This upright plate is the front of a robot's trunk cage and carries its electronics. Positions are (sideways, up) in mm from the middle of the waist bracket's screw row; ± means both sides.

- Waist bracket: M4 at (0, 0) and (±16, 0); 4 mm dowels at (±28, 0).
- M4: neck plate (±45, 121), shoulder plates (±130, 70) and (±130, 116), lifting brackets (±66, 120).
- M3, in front: power board (±58, 63) and (±58, 121); computers (-54, -17), (-8, 53), (8, -17) and (54, 53); chest shell (±83.5, 88) and (±72, 23); thermostat (103, 39); brake resistors (86.3, 65.2), (107.7, 104.9), (108.3, 65.2), (129.7, 104.9).
- Behind it, the battery's socket at (0, 80) needs backing; its contacts pass forward within 32 x 16 mm. Board leads go back through the plate.
- The waist gives 48 N m peak in the plate's plane and 120 N m about its upright middle line, both shared with a second plate 80 mm behind. A fall on the chest reaches the plate through the chest shell's four bosses.
- One braking puts 950 J into the resistors, and repeated braking up to 24 W on average, so they need cooling. The thermostat cuts the motors' power at 80 °C.
- 1,000 a year.

The part is flat, with many holes and openings, so I laser-cut it from 4 mm 6061 and then ream the dowel holes and tap the M3 ones.

The outline follows the load: 124 mm wide at the waist, 270 mm at the shoulders. The waist's 120 N m is the worst load in the plate's plane: it pushes the plate sideways with 120 / 0.08 = 1,500 N, or 750 N on each of two dowels. If all of that is held at the shoulders, 93 mm up, the dowels, 56 mm apart, also take 1,500 x 93 / 56 = 2,500 N each, up or down. Together that is 2,600 N, or 163 MPa on 4 x 4 mm of plate, which yields near 275 MPa. Their holes are reamed together with the bracket's, so both dowels share the load, and the screws only clamp.

A fall on the chest bends the plate instead, through the chest shell's four bosses. Its force isn't known, so a drop test must show that the plate doesn't stay bent.

The plate is also the resistors' heat sink. It weighs about 0.28 kg, so 950 J warms it by 950 / (0.28 x 900) = 4 K on average. Repeated braking counts for more: the two faces have about 0.052 m² and shed some 10 W/m²K in still air, so 24 W keeps the plate 24 / (0.052 x 10) = 46 K above the air on average, and more near the resistors, where the thermostat sits. Once the air in the trunk is warmer than about 34 °C, or even sooner, the thermostat can therefore cut the motors. So the plate alone doesn't cool the resistors enough: a small fan must blow on them and on the plate round them, and a run at 24 W with the trunk closed must then show that the thermostat doesn't trip.

A 32 x 16 mm window passes the battery's contacts, and the metal round it backs the socket. An upright window at each side lets leads go back from the board.

The part in build123d (millimetres):

```python
"""Front rib."""

import math
from collections import namedtuple
from build123d import *

WAIST_SEAT, WAIST_CROSS = 60, 78  # hip axis to the yaw module's seat; roll axis to pitch axis
SHOULDER_HEIGHT = 418
SHOULDER_FACE = 140
NECK_SEAT = 450
FORK_REACH = 64


class Driver(namedtuple("Driver", "name d hole tube magnet screw_circle screw_angles phase_circle phase_step phase_hole lead_pitch relief mouth plug_level notch")):
    """One size of driver board, and the hollow axis that it lies round. Its bus socket opens toward +x, and the lead to the next module is soldered in at -x.
    tube, magnet: the cable tube and the encoder's magnet on it; relief: round the lead's solder joints; mouth, plug_level: the socket's radius, and its middle above the board."""
    bush = property(lambda b: b.tube + 2.6)
    screws = property(lambda b: ring(b.screw_circle, b.screw_angles))
    phases = property(lambda b: ring(b.phase_circle, (PHASE_ANGLE - b.phase_step, PHASE_ANGLE, PHASE_ANGLE + b.phase_step)))
    leads = property(lambda b: [(-LEAD_R, s * b.lead_pitch / 2) for s in (1, -1)])
    hall = property(lambda b: ring(b.phase_circle, [HALL_ANGLE])[0])


class Gears(namedtuple("Gears", "module sun planet od")):
    """Two like stages of four planets in one ring. sun, planet: their teeth; od: the ring's outside.
    The suns keep a rim of 1.3 tooth depths or more round the cable tube."""
    ring = property(lambda g: g.sun + 2 * g.planet)
    ratio = property(lambda g: round((1 + g.ring / g.sun) ** 2, 1))
    sun_d = property(lambda g: g.module * g.sun)
    ring_d = property(lambda g: g.module * g.ring)
    root_d = property(lambda g: g.module * (g.ring + 2.5))


class Size(namedtuple("Size", "name od circle screw nose race grip stator gap hub stack coil gear_end out_circle out_screw out_count pilot flange dowel_circle dowel_angle face wall gears driver")):
    """One size of joint module. Its output face is z = 0, and depths count back from there.
    circle, screw, nose: the housing's bolts and pilot; race: the output bearing's bore; grip: its outer ring's interference, which lasts when the housing is 50 K warmer; stator to coil: the motor;
    out_circle to dowel_angle: the output's bolts, pilot, mating diameter and dowel; face: a fork's inner face from the limb's middle; wall: of its sleeve."""
    race_od = property(lambda m: m.race + 16)
    nut = property(lambda m: m.race_od + 1)
    tube = property(lambda m: m.driver.tube)
    ratio = property(lambda m: m.gears.ratio)
    stage = property(lambda m: round((m.gear_end - CARRIER_END - 3.7) / 3, 1))  # the fast stage's face width; the slow one has twice that
    stack_at = property(lambda m: m.gear_end + 0.5 + m.coil)
    coil_end = property(lambda m: m.stack_at + m.stack + m.coil)
    case_end = property(lambda m: m.coil_end + 2.5)
    floor = property(lambda m: m.coil_end + 4)
    length = property(lambda m: m.coil_end + 12.5)
    waist = property(lambda m: m.stator + 4)


LEG_DRIVER = Driver("Large", 80, 20.2, 12, 19, 70, range(60, 360, 90), 72, 13, 3, 5.4, 14, 32, 4.1, 28)
LARGE = Size("Large", 96, 90, 4, 81, 60, 0.05, 84, 63, 51, 17, 4.5, 29, 50, 5, 6, 35, 62, 50, 165, 37, 2.5, Gears(0.65, 28, 42, 78), LEG_DRIVER)
CARRIER_END = 15
PIN_SLIP = 4.02
LEAD_R = 17
PHASE_ANGLE, HALL_ANGLE = 120, 225  # where the motor's leads reach the board
BASE_T = 9
RIB_T = 4
RIB_FOOT = 300
RIB_FOOT_W = 62
SHOULDER_PLATE_T, SHOULDER_SCREWS, NECK_SCREWS, NECK_PLATE_T = 10, 23, 45, 8
FLOOR_SCREWS = (-16, 0, 16)
FLOOR_PINS = (-28, 28)
POWER_BOARD_AT = 417
POWER_SCREWS = (116, 58)
BATTERY_LEADS = (8, -12)
RESISTOR_SCREWS = ((-10.7, -19.85), (10.7, 19.85))
RESISTORS_AT = ((97, 410), (119, 410))
THERMOSTAT_AT = (103, 364)
COMPUTER_AT = (31, 343)
COMPUTER_SCREWS = (46, 70)
CHEST_SCREWS = ((83.5, 413), (72, 348))  # on the front rib
LIFT_Y = 66
LIFT_FRONT_SCREW = 445
WAIST_FACE = WAIST_SEAT + LARGE.length
WAIST_ROLL = WAIST_FACE + FORK_REACH
WAIST_PITCH = WAIST_ROLL + WAIST_CROSS
TRUNK_FLOOR = WAIST_PITCH + FORK_REACH
PLUG_Z = POWER_BOARD_AT + BATTERY_LEADS[1]
CLEAR = {2: 2.4, 2.5: 2.9, 3: 3.4, 4: 4.5, 5: 5.5}
BELOW = (Align.CENTER, Align.CENTER, Align.MAX)


def ring(d, angles):
    return [(d / 2 * math.cos(math.radians(a)), d / 2 * math.sin(math.radians(a))) for a in angles]


def corners(width, height):
    return [(x * width / 2, y * height / 2) for x in (-1, 1) for y in (-1, 1)]


def both(spots):
    return [(s * x, y) for x, y in spots for s in (1, -1)]


def holes(plane, spots, d, depth):
    with Locations(plane), Locations(*spots):
        Cylinder(d / 2, depth, align=BELOW, mode=Mode.SUBTRACT)


def prism(plane, points, amount, radius=0, mode=Mode.ADD):
    with BuildSketch(plane) as outline:
        with BuildLine():
            Polyline(*points, close=True)
        make_face()
        if radius:
            fillet(outline.vertices(), radius)
    extrude(outline.sketch, amount, dir=plane.z_dir, mode=mode)


def pad(plane, centre, width, height, radius, amount, mode=Mode.ADD):
    with BuildSketch(plane) as outline:
        with Locations(centre):
            RectangleRounded(width, height, radius)
    extrude(outline.sketch, amount, mode=mode)


RAIL_SCREWS, RAIL_PINS = ([(y, TRUNK_FLOOR - BASE_T) for y in row] for row in (FLOOR_SCREWS, FLOOR_PINS))
RIB_SCREWS = both([(NECK_SCREWS, NECK_SEAT - NECK_PLATE_T / 2), *((SHOULDER_FACE - SHOULDER_PLATE_T, SHOULDER_HEIGHT + s * SHOULDER_SCREWS) for s in (1, -1))])
POWER_SPOTS = [(y, POWER_BOARD_AT + z) for y, z in corners(*POWER_SCREWS)]
COMPUTER_SPOTS = [(s * COMPUTER_SCREWS[0] / 2, s * COMPUTER_SCREWS[1] / 2) for s in (1, -1)]


def rib():
    """The plate that both ribs start from. x runs to the robot's left and y up from the hip axis, so the waist bracket's screw row lies at y = 325."""
    half, low = SHOULDER_FACE - 5, SHOULDER_HEIGHT - 30
    prism(Plane.XY, [(RIB_FOOT_W, RIB_FOOT), (half, low), (half, NECK_SEAT + 1), (-half, NECK_SEAT + 1), (-half, low), (-RIB_FOOT_W, RIB_FOOT)], RIB_T, 4)
    top = Plane.XY.offset(RIB_T)
    holes(top, RAIL_SCREWS + RIB_SCREWS, CLEAR[4], RIB_T)
    holes(top, RAIL_PINS, PIN_SLIP, RIB_T)
    return top


with BuildPart() as plate:
    top = rib()
    holes(top, POWER_SPOTS + [(s * COMPUTER_AT[0] + y, COMPUTER_AT[1] + z) for s in (1, -1) for y, z in COMPUTER_SPOTS], 3, RIB_T)
    holes(top, [THERMOSTAT_AT, *((y + dy, z + dz) for y, z in RESISTORS_AT for dy, dz in RESISTOR_SCREWS)], 3, RIB_T)
    holes(top, both(CHEST_SCREWS), 3, RIB_T)
    holes(top, both([(LIFT_Y, LIFT_FRONT_SCREW)]), CLEAR[4], RIB_T)
    pad(top, (0, PLUG_Z), 32, 16, 4, -RIB_T, Mode.SUBTRACT)  # the rib backs the battery's socket round this window
    pad(top, (0, 430), 50, 16, 7, -RIB_T, Mode.SUBTRACT)
    for s in (1, -1):
        pad(top, (s * COMPUTER_AT[0], 355), 38, 34, 8, -RIB_T, Mode.SUBTRACT)
        pad(top, (s * 41, 415), 20, 44, 8, -RIB_T, Mode.SUBTRACT)
        pad(top, (s * 70.5, 409), 15, 56, 7, -RIB_T, Mode.SUBTRACT)
    pad(top, (-107, 421), 26, 38, 8, -RIB_T, Mode.SUBTRACT)

result = plate.part
```
